Two people lift a 50 kg robot by a handle on each side, and this piece ties one handle to the track's frame. Measured from the frame's middle at axle height, the frame offers two flat lugs, from 72 to 112 mm out on either side, with M4 threads at (±79, 4) and (±79, 28). Between the lugs it is open. The handle stands on the outer face at (±56, 39), held by M5 screws from behind, and its bar is 53 mm out. Washers on the frame's bolts begin at x ±92, and a plastic track shoe begins at height 49. Allow 500 N upward for a jerk. It gets wet and muddy. Sixty are needed a year.

The handle's feet fall in the open part of the frame, 23 mm inboard of the nearest screws, so the plate has to carry their twist across the gap. At 500 N each foot brings 250 × 53 = 13 N m. In a section 59 mm wide and 3 mm thick that is 3 × 13,250 / (59 × 9) = 75 MPa in shear, which 7075-T6 takes easily.

A flat piece with six holes suits laser cutting, with no bends and no threads: the M4 screws bite in the frame and the M5 screws in the handle. The plate is 176 mm long, which stops it 4 mm short of the bolt washers. Its top edge lies at 48.2 mm, 1 mm under the track shoe. The corners are rounded to 3 mm.

CAD program (FreeCAD, mm):

```python
"""Side plate."""

import FreeCAD as App
import Part
from FreeCAD import Vector


def corners(x, y, at=(0, 0)):
    return [(at[0] + i * x, at[1] + j * y) for i, j in ((1, 1), (-1, 1), (-1, -1), (1, -1))]


CLEAR = {2.5: 2.9, 3: 3.4, 4: 4.5, 5: 5.5, 6: 6.6, 8: 9, 12: 12.2}
FRAME_RAIL = 10
SKID_SOLE = 5
SKID_FACE = 63.2
RAIL_EDGE = SKID_FACE - SKID_SOLE
SIDE_PLATE_SCREWS = corners(79, 12, (0, 16))
HANDLE_SCREWS = [(-56, 39), (56, 39)]


def drill(shape, points, d, depth):
    return shape.cut([Part.makeCylinder(d / 2, depth, Vector(x, y, 0)) for x, y in points])


p = Part.makeBox(176, RAIL_EDGE - FRAME_RAIL + 11, 3, Vector(-88, -11, 0))
p = p.makeFillet(3, [e for e in p.Edges if abs(e.CenterOfMass.z - 1.5) < 0.01])
p = drill(p, SIDE_PLATE_SCREWS, CLEAR[4], 3)
p = drill(p, HANDLE_SCREWS, CLEAR[5], 3)

result = p
Part.show(result)
```
